A tracked robot carries each end of its rubber tracks on a hub that turns on a fixed hollow stub. Distances are from the hub's inner end, along its axis.

- Two ball bearings, 55 outside and 10 wide, lie at 1 to 11 and 29 to 39 mm.
- Two toothed pulley halves, bore 62 and 12 wide, lie at 0 to 12 and 33 to 45. Each has four holes for M4 screws and two for 6 mm dowels on a radius of 38; the dowels lie 45 degrees from the screws.
- At the rear axle, a wheel hub with a 62 bore centres on the last 4 mm, at 45 to 49.
- A rib inside the track passes between the pulleys at a radius of 62.
- Drive torque peaks at 30 N m. A road wheel can put 600 N on the hub at 90 mm.
- Mud and water outside.
- 200 a year.

Everything here is round about one axis, so I turn the hub from 6061-T6 bar and drill it. The bearing seats are bored 54.99 for a light press. A 51 mm bore between them leaves 2 mm shoulders that touch only the outer rings.

Outside, two 61.94 pilots centre the pulleys. The outer pilot runs on to 49 mm, so the wheel hub centres on metal and not on a pulley. Between them a 90 mm flange, 21 thick, sets the pulleys apart and takes their fasteners. It stays 17 mm inside the track's rib.

The screws only clamp. Two dowels in reamed 5.98 holes take the torque: 30 / (2 x 0.038) = 395 N each, or about 3 MPa on the flange's 21 mm of hole. The thinnest wall, between bearing seat and pilot, is 3.5 mm.

Paint keeps off mud and water; seats, pilots, threads and dowel holes are masked.

The part in FreeCAD (millimetres):

```python
"""Track hub."""

import math
import FreeCAD as App
import Part
from FreeCAD import Vector

EDGE = 0.4  # chamfer on turned edges
N7 = 0.01
DOWEL_FIT = 0.02  # a dowel's hole is reamed this much under size where it is pressed, and over size where it slides
PULLEY_W = 12
PULLEY_BORE, PULLEY_BOLTS_R = 62, 38
HUB_AT, HUB_FLANGE, HUB_L = 180, 21, 49
HUB_BEARING, HUB_BEARINGS_AT = (35, 55, 10), (181, 209)  # 6907
WHEEL_FLANGE_D = 90


def polar(r, degrees):
    return r * math.cos(math.radians(degrees)), r * math.sin(math.radians(degrees))


def ring(r, count, start=0):
    return [polar(r, start + 360 * k / count) for k in range(count)]


def eased(profile):
    """A counterclockwise turned profile (radius, z) with its outer square corners chamfered."""
    points = [Vector(r, 0, z) for r, z in profile]
    out = []
    for before, p, after in zip(points[-1:] + points[:-1], points, points[1:] + points[:1]):
        a, b = before - p, after - p
        sharp = a.cross(b).y > 0
        out += [p + v * (EDGE / v.Length) for v in (a, b)] if sharp else [p]
    return out


def turned(profile):
    """Revolves a profile about z."""
    points = eased(profile)
    section = Part.Face(Part.makePolygon(points + points[:1]))
    return section.revolve(Vector(0, 0, 0), Vector(0, 0, 1), 360)


def drill(shape, z, spots, d, depth):
    """Holes down into the face at height z."""
    return shape.cut([Part.makeCylinder(d / 2, depth, Vector(x, y, z - depth)) for x, y in spots])


def threaded(shape, z, spots, m, depth):
    """Tapped holes, drawn at the thread's outside diameter."""
    return drill(shape, z, spots, m, depth)


HUB_SEAT_R = (HUB_BEARING[1] - N7) / 2
PULLEY_BOLTS, PULLEY_DOWELS, PILOT_R = ring(PULLEY_BOLTS_R, 4, 45), ring(PULLEY_BOLTS_R, 2, 90), PULLEY_BORE / 2 - 0.03
DOWEL_HOLE = 6 - DOWEL_FIT
HUB_SHOULDERS = (HUB_BEARINGS_AT[0] + HUB_BEARING[2] - HUB_AT, HUB_BEARINGS_AT[1] - HUB_AT)
TRACK_HUB_PROFILE = [(HUB_SEAT_R, 0), (PILOT_R, 0), (PILOT_R, PULLEY_W), (WHEEL_FLANGE_D / 2, PULLEY_W), (WHEEL_FLANGE_D / 2, PULLEY_W + HUB_FLANGE), (PILOT_R, PULLEY_W + HUB_FLANGE), (PILOT_R, HUB_L),
                     (HUB_SEAT_R, HUB_L), (HUB_SEAT_R, HUB_SHOULDERS[1]), (25.5, HUB_SHOULDERS[1]), (25.5, HUB_SHOULDERS[0]), (HUB_SEAT_R, HUB_SHOULDERS[0])]

hub = turned(TRACK_HUB_PROFILE)
hub = threaded(hub, PULLEY_W + HUB_FLANGE, PULLEY_BOLTS, 4, HUB_FLANGE)
hub = drill(hub, PULLEY_W + HUB_FLANGE, PULLEY_DOWELS, DOWEL_HOLE, HUB_FLANGE)

result = hub
Part.show(result)
```
